A sampling needle floats upward against a coil spring when it touches down. The spring needs a seat at its lower end, and the float needs a hard stop before the coils close.

All on one vertical axis, measured down from the underside of the slide's nose, which is 10 mm wide:

- A 5.95 mm shank runs through. A retaining clip, 11 mm across, sits on it with its upper face at 19.5 when the needle is at rest. It rises with the shank.
- Spring: 0.9 mm wire, 8.9 outside, nine coils in all, 25 long when free, 1.6 N/mm. It should push with 11 N at rest.
- The float must end after 8 mm, and the stop then takes 60 N.
- A cover 8 mm behind the axis limits the radius.

Solvent vapour and drips. We build 100 robots a year, with one of these in each.

Eleven newtons at 1.6 N/mm is 7 mm of compression, so the spring is 18 mm long at rest. The clip lies at 19.5 mm, which leaves 1.5 mm for a floor.

For the stop I let the wall do the work. It rises 10 mm above the floor, so its rim meets the nose after 18 - 10 = 8 mm. Nine coils of 0.9 mm close at 8.1 mm, so the spring never goes solid and the 60 N passes through the wall.

The bore is 9.5 mm, room for a spring that swells a little as it shortens. Outside it is 12 mm: the wall is 1.25 mm thick and stays 2 mm off the cover. The nose is narrower than the cup, so the rim bears mainly at front and back, which is plenty for 60 N. The floor has a 6.1 mm hole for the shank.

It is a simple turned part in 303, drilled and parted from bar and passivated.

The model, in CadQuery:

```python
"""Spring cup. z = 0 is the spring's seat; the rim meets the slide's nose before the spring is solid."""

import cadquery as cq

FLOAT = 8
SPRING_FITTED = 18
CUP_D, CUP_BORE, CUP_FLOOR = 12, 9.5, 1.5
HUB_SHANK_D = 6

cup = (
    cq.Workplane("XY", origin=(0, 0, -CUP_FLOOR))
    .circle(CUP_D / 2)
    .extrude(CUP_FLOOR + SPRING_FITTED - FLOAT)
    .edges("%CIRCLE")
    .chamfer(0.3)
    .faces(">Z")
    .workplane(origin=(0, 0, 0))
    .cboreHole(HUB_SHANK_D + 0.1, CUP_BORE, SPRING_FITTED - FLOAT)
)

result = cup
```
